Inside a fast slide, a thin steel strip must climb from the profile over the slide's carrier. Something has to carry it from below, at either end of the slide. x is from the slide's middle, heights from the axis's base.

- Strip: 68 x 0.15, underside at 90 up to x 103, then falling in two 57.5 mm arcs to 76 at x 158. It slides at 5 m/s and is threaded in from the end.
- Carrier: top at 89, and at 88 from x 71.5 outward, with 4 mm holes, 7 deep, at x 82, y ±28. From x 103 to 128 it has two arms, top at 81, outside y ±21.
- A belt clamp, 40 wide and reaching up to 88, is pushed in between from x 89 outward. Its ribs, 46 across, run in grooves in the arms, and its screw is turned with a long key.
- Slide's tunnel: aluminium, 70 wide with its roof at 93; below 84.5 it is 87.4 wide.
- 4,000 a year.

Steel sliding on plastic without grease calls for acetal, and a curved ramp at this number calls for a mould.

The part is a bridge 2 mm thick whose top follows the strip's own line. From x 88 outward it splits into two runners with 48 mm between them, so that clamp and key pass. Thin ribs under the runners stand on the carrier's arms.

At the outer end, x 132 to 139, the strip is already below 84.5, where the room is wider. Fences 1.6 thick fit there beside the strip and keep its edges off the aluminium. At the inner edge the top drops 1.2 over 4 mm, so a strip threaded from the far side rides up instead of catching.

Two pegs of 4.1 press into the 4.0 holes. They are 6 long, more than the 3 mm between bridge and roof, so the part can't work its way out.

The part in CadQuery (millimetres):

```python
"""Strip deflector."""

import math
import cadquery as cq

LEAD = 0.5  # lead-in chamfer of the pegs
PROFILE_H = 76
CARRIER_L = 256
FORK_Z = 81
FORK_X = 89
STRIP_T = 0.15
STRIP_LIFT, CREST_X, RAMP_L = 14, 103, 55
GUIDE_WALL = 2
DRAFT = 1
DEFLECTOR_W, DEFLECTOR_X, DEFLECTOR_RIB_Y = 68.6, (72, 139), 29
RUNNER_GAP, DEFLECTOR_LEAD = 48, (4, 1.2)  # the belt clamp and its key pass between two runners; the strip's end rides up the lead
FENCE_X, FENCE_T, FENCE_H = 132, 1.6, 1.3  # keep the strip's edges off the tunnel's walls
PEG_D, PEG_L, PEG_X, PEG_Y, PEG_FIT = 4, 6, 82, 28, 0.1  # longer than the room under the roof
DEFLECTOR_Z = PROFILE_H + STRIP_LIFT - GUIDE_WALL
RAMP_ANGLE = math.degrees(2 * math.atan(STRIP_LIFT / RAMP_L))
RAMP_R = RAMP_L / 2 / math.sin(math.radians(RAMP_ANGLE))
SIDES = (1, -1)


def turned(outline):
    """A body of revolution about z from (radius, z) corners."""
    return cq.Workplane("XZ").polyline(outline).close().revolve(360, (0, 0, 0), (0, 1, 0))


def ramp(level, x0, x1):
    """The line that lies level above the strip's underside: start, crest, arc middle, bend, arc middle, end."""
    turn = math.radians(RAMP_ANGLE)
    over, under = RAMP_R - STRIP_T / 2 + level, RAMP_R + STRIP_T / 2 - level
    top, foot, bend = PROFILE_H + STRIP_LIFT + level, CREST_X + RAMP_L, CREST_X + over * math.sin(turn)

    def at(x):
        if x <= bend:
            return x, top - over + math.sqrt(over**2 - max(x - CREST_X, 0) ** 2)
        return x, PROFILE_H + level + under - math.sqrt(under**2 - max(foot - x, 0) ** 2)

    return [at(x) for x in (x0, CREST_X, (CREST_X + bend) / 2, bend, (bend + x1) / 2, x1)]


def band(low, high, x0, x1):
    """A layer that follows the strip."""
    lower, upper = ramp(low, x0, x1), ramp(high, x0, x1)
    return (
        cq.Workplane("XZ")
        .moveTo(*lower[0])
        .lineTo(*lower[1])
        .threePointArc(lower[2], lower[3])
        .threePointArc(lower[4], lower[5])
        .lineTo(*upper[5])
        .threePointArc(upper[4], upper[3])
        .threePointArc(upper[2], upper[1])
        .lineTo(*upper[0])
        .close()
        .extrude(DEFLECTOR_W, both=True)
    )


def under_ramp(level, x0, x1, width):
    """All that lies between the base and a line that follows the strip."""
    line = ramp(level, x0, x1)
    return (
        cq.Workplane("XZ")
        .moveTo(*line[0])
        .lineTo(*line[1])
        .threePointArc(line[2], line[3])
        .threePointArc(line[4], line[5])
        .lineTo(x1, 0)
        .lineTo(x0, 0)
        .close()
        .extrude(width / 2, both=True)
    )


(x0, x1), (run, rise), top = DEFLECTOR_X, DEFLECTOR_LEAD, PROFILE_H + STRIP_LIFT
rib, edge, peg = (CREST_X + 1, CARRIER_L / 2), DEFLECTOR_W / 2, (PEG_D + PEG_FIT) / 2

# two ribs stand on the carrier's fork
rib_l, rib_t = rib[1] - rib[0], 0.7 * GUIDE_WALL
growth = 2 * STRIP_LIFT * math.tan(math.radians(DRAFT / 2))
ribs = (
    cq.Workplane("XY", origin=(sum(rib) / 2, DEFLECTOR_RIB_Y, FORK_Z))
    .rect(rib_l, rib_t)
    .workplane(offset=STRIP_LIFT)
    .rect(rib_l + growth, rib_t + growth)
    .loft(ruled=True)
    .mirror("XZ", union=True)
    .intersect(under_ramp(-GUIDE_WALL / 2, x0, x1, DEFLECTOR_W))
)

# bridge and runners
half = [(x0, edge), (FENCE_X, edge), (FENCE_X, edge + FENCE_T), (x1, edge + FENCE_T), (x1, RUNNER_GAP / 2), (FORK_X - 1, RUNNER_GAP / 2)]
bridge = (
    cq.Workplane("XY", origin=(0, 0, PROFILE_H))
    .polyline([(x, -y) for x, y in half] + half[::-1])
    .close()
    .extrude(STRIP_LIFT + 1)
    .edges("|Z")
    .filter(lambda e: abs(e.Center().x - (FORK_X - 1)) < 0.1)
    .fillet(GUIDE_WALL)
    .intersect(band(-GUIDE_WALL, 0, x0 - 1, x1 + 1))
)

# fences
fences = (
    cq.Workplane("XY", origin=(0, 0, PROFILE_H))
    .pushPoints([((FENCE_X + x1) / 2, side * (edge + FENCE_T / 2)) for side in SIDES])
    .box(x1 - FENCE_X, FENCE_T, STRIP_LIFT, centered=(True, True, False))
    .intersect(band(-GUIDE_WALL / 2, FENCE_H, x0, x1 + 1))
)

lead = (
    cq.Workplane("XZ")
    .polyline([(x0, top - rise), (x0 + run, top), (x0, top)])
    .close()
    .extrude(edge, both=True)
)
deflector = ribs.union(bridge).union(fences).cut(lead)

pin = turned([(0, 1), (peg, 1), (peg, LEAD - PEG_L), (peg - LEAD, -PEG_L), (1, -PEG_L), (0.85, 0), (0, 0)])
for side in SIDES:
    deflector = deflector.union(pin.translate((PEG_X, side * PEG_Y, DEFLECTOR_Z)))

result = deflector
```
